A telescopic boom's inner tube slides on four pads just inside the open end of the outer tube. That end needs reinforcing all round, by two equal halves. 240 halves a year.

Datum: the open end of the outer tube, and its centreline.

- The outer tube is 100 mm square with a 4 mm wall and 8 mm corner radii. Its size varies by a few tenths.
- A pad presses on a wall from inside with up to 14 kN, within the last 60 mm.
- On each of the four sides, four M6 screws hold the pad. They stand 27 mm either side of the centreline at 28 mm from the end, and 20 mm either side at 13 mm from the end. The tube has clearance holes there, so the threads must be in this part.
- Outdoors, with rain and grit. The bore must stay free.

A flat 4 mm wall is soft in the middle, just where the pad pushes. A second layer of 6 mm raises the wall's bending stiffness from 4³ to 4³ + 6³, more than four times, and gives each M6 screw a thread one diameter deep.

A closed ring would have to be made to each tube's actual size. I split it down the middle into two channels, bent from 6 mm S235 and welded onto the tube. The halves end 0.5 mm short of the centreline, so they close on the tube whatever its width. But this cuts the second layer at the middle of two walls, just where the pad pushes: with the joint left open, the stiffness there would still be 4³, 64 instead of 280. So the flange ends have a 30° bevel on the outside, down to their inner face, and the halves are welded to each other through the full 6 mm, above and below. The groove is 1 mm wide at its root and 7.9 mm outside, and the tube's wall backs the weld. Between the flanges the halves are 100.6 mm, which leaves 0.3 mm above and below. The inside bends follow the tube's 8 mm corners.

The channel is 60 mm long, which covers the loaded length. Each half carries eight threads, four in its web and two in each flange. They are tapped after welding, so heat cannot pull them out of line with the tube's holes. S235 bends easily and welds well to the tube.

The part in CadQuery (millimetres):

```python
"""Boom mouth. One half of the collar; the two close on the tube whatever its width.

z runs along the tube's centreline toward its open end, which is at z = 60.
"""

import math
import cadquery as cq

BOOM = 100
BOOM_R = 8
MOUTH_L, MOUTH_WALL, MOUTH_PLAY = 60, 6, 0.3
MOUTH_BEVEL = 30  # degrees; the halves are welded to each other through the full wall
PAD_PEGS = ((2, 27), (17, 20))  # along and across from the pad's middle
SIDES = (-1, 1)  # right, left


def pad_pegs(middle):
    """Four places on each face of the boom's mouth: (across, along)."""
    return [(s * across, middle + along) for along, across in PAD_PEGS for s in SIDES]


side, top = BOOM / 2, BOOM / 2 + MOUTH_PLAY
bevel = MOUTH_WALL * math.tan(math.radians(MOUTH_BEVEL))

mouth = (
    cq.Workplane("XY")
    .polyline([
        (0.5, -top),
        (side, -top),
        (side, top),
        (0.5, top),
        (0.5 + bevel, top + MOUTH_WALL),  # half of the weld's groove, on each flange's end
        (side + MOUTH_WALL, top + MOUTH_WALL),
        (side + MOUTH_WALL, -top - MOUTH_WALL),
        (0.5 + bevel, -top - MOUTH_WALL),
    ])
    .close()
    .extrude(MOUTH_L)
)
mouth = mouth.edges("|Z").edges(">>X[-2]").fillet(BOOM_R)
mouth = mouth.edges("|Z").edges(">X").fillet(BOOM_R + MOUTH_WALL)

pegs = pad_pegs(MOUTH_L / 2)
web_holes = cq.Workplane("YZ").pushPoints(pegs).circle(6 / 2).extrude(BOOM)
flange_holes = cq.Workplane("XZ").pushPoints(pegs).circle(6 / 2).extrude(BOOM, both=True)

result = mouth.cut(web_holes).cut(flange_holes)
```
